On a tracked robot, one jack screw tensions each track and another each drive chain. Each screw needs a fixed point on the 12 mm steel frame plate, and one part should serve all four places. The datum is the frame's outer face.

Requirements:
- Hold an M12 screw whose axis runs parallel to the face, 26 mm out from it.
- Take 8.2 kN along the screw. This is chain and track pull at peak torque, if the clamped joint beside it slips.
- Give a flat seat for an M12 lock nut, 18 mm across flats.
- At two of the places a sliding plate straddles the part with a gap 36 mm wide. It must pass freely on both sides.
- At the other two, a frame bolt's washer, 24 mm across, lies on the frame. Its centre is 14 mm behind the part, on the lock nut's side, and 15 mm to one side of the screw's axis. It must lie flat.
- Live with water and grit.
- 480 pieces a year.

The load acts 26 mm out from the frame, so this is a short cantilever: 8.2 kN × 26 mm = 213 N m at its root. A block 26 mm wide and 15 mm thick along the screw has a section modulus of 26 × 15² / 6 = 975 mm³, which gives 219 MPa. S355 carries that with a factor of 1.6, where S235 would be close to yield.

It is laser-cut from 15 mm plate and welded to the frame on its straight edge. The M12 thread runs through the full 15 mm, so the lug itself is the nut and the lock nut only secures it.

The 26 mm width leaves 5 mm on each side in the sliding plate's gap. The lug ends 13 mm beyond the screw's axis, enough to seat the whole lock nut, and its two free corners are rounded to 6 mm.

The weld must carry the same 213 N m. A square edge would leave only fillets, and these lack room: the sliding plate passes 5 mm from the sides, and the frame bolt's washer lies 2 mm from a back corner. So the straight edge has a 7 mm bevel at 45° along both 26 mm faces, milled after the laser cutting. The weld goes right through the 15 mm and is dressed flush.

The model, in build123d:

```python
"""Jack lug. The origin is on the screw's axis and z runs along the screw; the frame's outer face is at x = -26."""

from build123d import *

ARM_T = 15
JACK_H = 26
JACK_LUG_W = 26
WELD_BEVEL = 7  # from both faces; leaves a 1 mm nose, which the weld melts through
BELOW = (Align.CENTER, Align.CENTER, Align.MAX)


def up(z):
    return Pos(0, 0, z)


def outline(points, plane=Plane.XY):
    """A closed polygon; a third number rounds that corner."""
    with BuildSketch(plane) as sketch:
        area = sum(a[0] * b[1] - b[0] * a[1] for a, b in zip(points, points[1:] + points[:1]))
        Polygon(*[p[:2] for p in points][::1 if area > 0 else -1], align=None)
        for p in points:
            if len(p) > 2:
                fillet(sketch.vertices().sort_by_distance((*p[:2], 0))[0], p[2])
    return sketch.sketch


def spots_on(face, points):
    return [face * Pos(x, y) for x, y in points]


def holes(face, points, diameter, depth):
    """Plain holes that go down from a face."""
    with Locations(*spots_on(face, points)):
        Cylinder(diameter / 2, depth, align=BELOW, mode=Mode.SUBTRACT)


def hole(face, diameter, depth):
    holes(face, [(0, 0)], diameter, depth)


side = JACK_LUG_W / 2
with BuildPart() as lug:
    extrude(outline([(-JACK_H, -side), (side, -side, 6), (side, side, 6), (-JACK_H, side)]), ARM_T)
    hole(up(ARM_T), 12, ARM_T)
    chamfer(lug.faces().sort_by(Axis.X)[0].edges().filter_by(Axis.Y), WELD_BEVEL)

result = lug.part
```
